One shaft carries the armature, brake hub and encoder of a DC servo motor. All positions are from its front tip.

- Coupling: 8 mm bore, a flat 7.5 mm across over the first 22 mm. Load 2.8 N m, and 70 N sideways at 11 mm.
- Ball bearings, 8 mm bore: 32.5 to 39.5 and 164 to 171 mm. A retaining ring, 0.8 mm thick, holds the rear one from behind.
- Bonded lamination pack, 11 mm bore: 51.5 to 131.5 mm, with a 1 mm insulator behind it. It goes on from the front.
- Commutator, 10 mm bore, brittle moulded core: 144.5 to 160.5 mm, from the rear.
- Brake hub, 6.35 mm bore: 173.3 to 178.8 mm, 1.1 N m, two M3 set screws in its middle, 120° apart.
- Encoder hub, 6.35 mm bore, from 213 mm; set screw at 216.2 mm. It needs 12.5 mm of shaft.

It turns at 2,900 rpm both ways. Quantity: 500 a year.

Pieces arrive from both ends, so the shaft is thickest in the middle and steps down each way. A 12 mm collar from 132.5 to 144.5 mm stops the pack on one side and the commutator on the other.

It is stainless 420, turned from both ends, with all seats ground between centres so they share one axis. Each end has a centre hole for this, drilled 1.6 mm and 3.35 mm across its 60° mouth, since plain ends would give the centres no hold. At the front bearing, 70 N × 25 mm on 8 mm gives 35 MPa, far below what the steel bears.

Pressing the pack over its full 80 mm would take a great force. It slides on a 10.95 mm pilot with retaining compound instead, and only the last 8 mm grip a knurl ground to 11.08. The commutator's knurl is ground to 10.03, because more grip could crack its core.

The bearing journals are 8.006 mm for a light press, and the tail is 6.33 mm so both hubs slide on. Flats 0.5 mm deep take the coupling and the set screws of both hubs, which keeps their burrs clear of the bores. The brake hub's second screw has a flat of its own, 120° round from the first: on the round tail its burr would fill the hub's 0.02 mm of play and hold the hub when it is drawn off. The shaft ends at 225.5 mm.

The model, in CadQuery:

```python
"""Shaft."""

import cadquery as cq

ADAPTER_L, NECK_L, TUBE_L, HOUSING_L, COVER_L, ENCODER_GAP = 40.5, 6.5, 109, 24, 39, 11
X_SHIELD = ADAPTER_L
X_TUBE = X_SHIELD + NECK_L
X_HOUSING = X_TUBE + TUBE_L
X_COVER = X_HOUSING + HOUSING_L
X_REAR = X_COVER + COVER_L
X_ENCODER = X_REAR + ENCODER_GAP
LEAD_IN, EDGE = 0.5, 0.3
SLIP_PLAY = 0.02
BEARING_GRIP = 0.006
KNURL_GRIP = 0.08
BOND_LINE = 0.05
MAIN_BORE = 8
MAIN_W = 7
WAVE_ROOM = 1.5
SHAFT_RING_D = 7.6
SHAFT_GROOVE_W = 0.9
LAND_L = 7
MAGNET_L = 90
LOCATOR_T = 2
X_LOCATOR = X_HOUSING - LAND_L - LOCATOR_T
POCKET_Z = 1
X_FRONT_BEARING = X_SHIELD + POCKET_Z + WAVE_ROOM
BRUSH_Z = 8
SEAT_Z = 18.5
COVER_SPIGOT_L = 5
BRAKE_RECESS_L = 1
HOUSING_END = HOUSING_L + COVER_SPIGOT_L
BRAKE_FACE_Z = HOUSING_END - BRAKE_RECESS_L
X_BRUSH = X_HOUSING + BRUSH_Z
X_REAR_BEARING = X_HOUSING + SEAT_Z
X_RINGS = X_REAR_BEARING + MAIN_W
CORE_BORE = 11
LAMINATION_T = 0.5
LAMINATIONS = 160
INSULATOR_T = 1
CORE_L = LAMINATIONS * LAMINATION_T
X_CORE = X_LOCATOR - (MAGNET_L + CORE_L) / 2
COMMUTATOR_BORE = 10
TRACK_L = 14
RISER_L = 2
COMMUTATOR_GRIP = 0.03  # over the ground crests of a knurl; more would crack its moulded core
X_COMMUTATOR = X_BRUSH - TRACK_L / 2 - RISER_L
END_PLATE_T = 2.5
DISC_T = 3.5
HEX_L = 5.5
HEX_END_ROOM = 0.7
JAM_SCREW_TURN = 120  # from the brake hub's first set screw to its second
TAIL_D = 25.4 / 4
X_BRAKE = X_HOUSING + BRAKE_FACE_Z
X_DISC = X_BRAKE + END_PLATE_T
X_PRESSURE_PLATE = X_DISC + DISC_T
X_HEX = X_PRESSURE_PLATE - HEX_END_ROOM - HEX_L
ACCESS_Z = -3.3
X_HUB_SCREW = X_ENCODER + ACCESS_Z
OUTPUT_L, OUTPUT_FLAT_L, FLAT_DEPTH, SCREW_FLAT_L, COLLAR_D = 30, 22, 0.5, 5, 12
CENTRE_D, CENTRE_MOUTH_D, CENTRE_L = 1.6, 3.35, 3.5  # a centre hole in each end, to grind the seats on
X_SHAFT = X_SHIELD - OUTPUT_L
SHAFT_L = X_ENCODER + 6 - X_SHAFT
FRONT_JOURNAL_Z = X_FRONT_BEARING - 1 - X_SHAFT
CORE_SEAT_Z = X_FRONT_BEARING + MAIN_W - X_SHAFT
CORE_Z = X_CORE - X_SHAFT
KNURL_L = 8  # the core slides on its ground pilot and is bonded there; only its last sheets are pressed on the knurl
KNURL_Z = CORE_Z + CORE_L - KNURL_L
COLLAR_Z = CORE_Z + CORE_L + INSULATOR_T
COMMUTATOR_SEAT_Z = X_COMMUTATOR - X_SHAFT
REAR_JOURNAL_Z = X_REAR_BEARING - X_SHAFT
TAIL_Z = X_HEX - X_SHAFT
OUTPUT_D, JOURNAL_D, CORE_SEAT_D = MAIN_BORE - 0.01, MAIN_BORE + BEARING_GRIP, CORE_BORE + KNURL_GRIP
CORE_PILOT_D, COMMUTATOR_SEAT_D, TAIL_SEAT_D = CORE_BORE - BOND_LINE, COMMUTATOR_BORE + COMMUTATOR_GRIP, TAIL_D - SLIP_PLAY
COMMUTATOR_PILOT_D, COMMUTATOR_PILOT_Z = COMMUTATOR_BORE - 0.05, COMMUTATOR_SEAT_Z + TRACK_L
TAIL_FLAT_R = TAIL_D / 2 - FLAT_DEPTH
SHAFT_OUT = [(OUTPUT_D, 0, LEAD_IN), (OUTPUT_D, FRONT_JOURNAL_Z), (JOURNAL_D, FRONT_JOURNAL_Z), (JOURNAL_D, CORE_SEAT_Z),
             (CORE_PILOT_D, CORE_SEAT_Z, EDGE), (CORE_PILOT_D, KNURL_Z - LEAD_IN), (CORE_SEAT_D, KNURL_Z),
             (CORE_SEAT_D, COLLAR_Z), (COLLAR_D, COLLAR_Z), (COLLAR_D, COMMUTATOR_SEAT_Z, EDGE),
             (COMMUTATOR_SEAT_D, COMMUTATOR_SEAT_Z), (COMMUTATOR_SEAT_D, COMMUTATOR_PILOT_Z), (COMMUTATOR_PILOT_D, COMMUTATOR_PILOT_Z + LEAD_IN),
             (COMMUTATOR_PILOT_D, REAR_JOURNAL_Z, EDGE), (JOURNAL_D, REAR_JOURNAL_Z),
             (JOURNAL_D, TAIL_Z, EDGE), (TAIL_SEAT_D, TAIL_Z), (TAIL_SEAT_D, SHAFT_L, LEAD_IN)]
SHAFT_FLATS = [(MAIN_BORE / 2 - FLAT_DEPTH, OUTPUT_FLAT_L / 2, OUTPUT_FLAT_L, 0),  # height over the axis, middle, length, angle
               (TAIL_FLAT_R, TAIL_Z + HEX_L / 2 + LEAD_IN, SCREW_FLAT_L, 0),
               (TAIL_FLAT_R, TAIL_Z + HEX_L / 2 + LEAD_IN, SCREW_FLAT_L, JAM_SCREW_TURN),
               (TAIL_FLAT_R, X_HUB_SCREW - X_SHAFT, SCREW_FLAT_L, 0)]


def chamfered(contour):
    """A turned contour as (radius, z) points, with its chamfers worked out."""
    corners, points = [cq.Vector(d / 2, z) for d, z, *_ in contour], []
    for k, (_, _, *size) in enumerate(contour):
        here = corners[k]
        if not size:
            points.append(here)
            continue
        for neighbour in (corners[k - 1], corners[(k + 1) % len(corners)]):
            points.append(here + (neighbour - here).normalized() * size[0])
    return [(point.x, point.y) for point in points]


def section_points(outside, inside=None):
    """The closed half section of a turned piece: rearward along the outside, forward along the bore."""
    inside = inside or [(0, outside[0][1]), (0, outside[-1][1])]
    return chamfered(outside + inside[::-1])


shaft = (
    cq.Workplane("XZ")
    .polyline(section_points(SHAFT_OUT))
    .close()
    .revolve(360, (0, 0, 0), (0, 1, 0))
)
for end in ("<Z", ">Z"):
    shaft = shaft.faces(end).workplane().cskHole(CENTRE_D, CENTRE_MOUTH_D, 60, CENTRE_L)

groove = (
    cq.Workplane("XY", origin=(0, 0, X_RINGS - X_SHAFT))
    .circle(COLLAR_D / 2)
    .circle(SHAFT_RING_D / 2)
    .extrude(SHAFT_GROOVE_W)
)
shaft = shaft.cut(groove)

for height, middle, length, angle in SHAFT_FLATS:
    flat = (
        cq.Workplane("XY")
        .box(2 * FLAT_DEPTH, MAIN_BORE, length, centered=(False, True, True))
        .translate((height, 0, middle))
        .rotate((0, 0, 0), (0, 0, 1), angle)
    )
    shaft = shaft.cut(flat)

result = shaft
```
